This link carries the cage of a motor-driven bicycle derailleur and swings through 33 degrees on a 3.97 mm pin, between two bearing faces 25.3 mm apart. Measured from that pin and from the front bearing face, it takes a parallel cage pin 20 mm below, in two flanged bushes (5.5 mm outside, 1.5 mm long under the flange), and an M3 x 5 adjusting screw 10.9 mm below and 7.75 mm back. The screw points inward, and its tip rests on a stop 0.5 mm outward of the plane through both pins. Between the bearing faces, a drive lever and a spring of 4.9 mm radius sit on the upper pin. That spring's leg, 22.2 mm back, presses the link inward about 14 mm below the pin, with 450 N mm at the stop and up to 1,000 N mm off it; a second spring's leg, 20.4 mm back, presses upward 16 mm below it. The chain loads the cage pin with 50 N sideways. It works in rain and salt; 60,000 are needed a year.

Two eyes at each end, a screw between them and a rest for two springs suggest a U of sheet: two cheeks joined by a web. A progressive die makes it in 1.5 mm sheet, which matches the bushes' length.

The screw carries the chain's load and the spring's: (50 × 20 + 450) / 10.9 = 133 N. With the web as a beam between the cheeks, this gives roughly 340 MPa beside the screw's hole, before any twist. Annealed 304 yields at about 215 MPa, so I take 420 stainless, hardened and tempered after bending.

The web lies 2.25 mm outward of the pin plane, which leaves 1.75 mm between it and the stop for adjustment. Sheet alone would give the M3 screw three threads; a drawn collar 1 mm high makes it five.

A tab bent from the rear cheek serves both springs: one leg lies in its bend, the other under its lower edge, beside a small step. Bends have an inside radius of 2.25 mm, one and a half thicknesses.

The part in OpenSCAD (millimetres):

```openscad
/* Inner link. x runs rearward from its front face, 0.15 mm behind the front
   bearing face; y runs outward and z up from the upper pin's axis. */

$fn = 96;
eps = 0.01;

LINK = 20;
LINK_W = 25;
PIN_D = 4;
A = [0, 0];
BUSH_D = 5.5;
SHEET = 1.5;
LINK_BEND_R = 2.25;
EYE_R = 5;
WAIST = -3.4;
WEB_Z = [-13.1, -7.6];
STRIP_Z = [-10, -5];
NOTCH_X = [12, 19];
TAB_Z = [-15.6, -12.2];
TAB_X = 17;
WEB_TOE = [[4.5, WEB_Z[0], 0.6], [5.7, -15.5, 1], [16, -15.5, 0.8], [10.3, STRIP_Z[0], 1]];
LOW_SCREW = [7.6, -10.9];
LOW_COLLAR = 1;

inside = SHEET + LINK_BEND_R;

function polar(r, angle, at = [0, 0]) = at + r * [cos(angle), sin(angle)];

function arc(r, from, to, at = [0, 0]) =
    let (n = ceil(abs(to - from) * $fn / 360))
    [for (i = [0:n]) polar(r, from + (to - from) * i / n, at)];

function heading(a, b) = atan2(b[1] - a[1], b[0] - a[0]);

// Points that round corner p, between its neighbours a and b.
function round_corner(a, p, b, r) =
    let (
        start = heading(a, p),
        turn = (heading(p, b) - start + 540) % 360 - 180,
        side = sign(turn),
        centre = polar(r / cos(turn / 2), start + turn / 2 + 90 * side, [p[0], p[1]])
    )
    arc(r, start - 90 * side, start - 90 * side + turn, centre);

// Sketches are (x, z); extrusions go toward the bicycle's frame.
module facing(y) {
    translate([0, y, 0]) rotate([90, 0, 0]) children();
}

// Flat sheet from a polygon of (x, z) or (x, z, radius).
module plate(y, corners) {
    n = len(corners);
    facing(y)
        linear_extrude(SHEET)
            polygon([
                for (i = [0:n - 1])
                    let (c = corners[i])
                    each len(c) == 3
                        ? round_corner(corners[(i + n - 1) % n], c, corners[(i + 1) % n], c[2])
                        : [c]
            ]);
}

// A square bend in sheet, from the angle start about its centre, between two heights.
// Its ends run on by eps into the flat sheet.
module elbow(centre, start, z) {
    inner = LINK_BEND_R;
    outer = LINK_BEND_R + SHEET;
    translate([0, 0, z[0]])
        linear_extrude(z[1] - z[0])
            polygon([
                polar(eps, start - 90, polar(outer, start, centre)),
                each arc(outer, start, start + 90, centre),
                polar(eps, start + 180, polar(outer, start + 90, centre)),
                polar(eps, start + 180, polar(inner, start + 90, centre)),
                each arc(inner, start + 90, start, centre),
                polar(eps, start - 90, polar(inner, start, centre))
            ]);
}

module cheek() {
    fillet = 1;
    y = WAIST - fillet;
    z = sqrt(pow(EYE_R + fillet, 2) - y * y);
    angle = atan2(z, -y);
    rotate([90, 0, 90])
        linear_extrude(SHEET) {
            for (eye = [0, -LINK])
                translate([0, eye]) circle(EYE_R);
            // waist, filleted into both eyes
            polygon([
                [0, 0],
                each arc(fillet, angle, 0, [y, -z]),
                each arc(fillet, 0, -angle, [y, z - LINK]),
                [0, -LINK]
            ]);
        }
}

function web() =  // (x, z)
    let (
        x0 = inside, x1 = LINK_W - inside,
        z0 = WEB_Z[0], z1 = WEB_Z[1],
        n0 = NOTCH_X[0], n1 = NOTCH_X[1],
        s0 = STRIP_Z[0], s1 = STRIP_Z[1]
    )
    [[x0, z0], each WEB_TOE, [n1 - 3.5, s0, 3], [n1 + 1, z0, 2.5], [x1, z0],
     [x1, z1], [n1 + 1.5, z1, 1], [n1, s1, 1.5], [n0 + 1, s1, 3], [n0 - 5, z1, 3], [x0, z1]];

function tab() =
    let (root = LINK_W - inside, z0 = TAB_Z[0], z1 = TAB_Z[1])
    [[TAB_X, z1, 2], [TAB_X, z0 - 1, 0.7], [TAB_X + 2, z0 - 1, 0.5], [TAB_X + 2, z0, 0.4],
     [root, z0], [root, z1]];

module pins() {
    translate([-eps, 0, 0])
        rotate([90, 0, 90])
            linear_extrude(LINK_W + 2 * eps) {
                translate(A) circle(d = PIN_D);
                translate([0, -LINK]) circle(d = BUSH_D);
            }
}

difference() {
    union() {
        plate(inside, web());
        elbow([inside, 0], 90, WEB_Z);
        elbow([LINK_W - inside, 0], 0, WEB_Z);
        for (x = [0, LINK_W - SHEET])
            translate([x, 0, 0]) cheek();

        // tab for both springs
        elbow([LINK_W - inside, WAIST], 270, TAB_Z);
        plate(WAIST - LINK_BEND_R, tab());

        facing(inside + LOW_COLLAR)
            translate(LOW_SCREW) cylinder(d = 3 + SHEET, h = LOW_COLLAR + eps);
    }

    pins();

    facing(inside + LOW_COLLAR + eps)
        translate(LOW_SCREW) cylinder(d = 3, h = SHEET + LOW_COLLAR + 2 * eps);  // M3
}
```
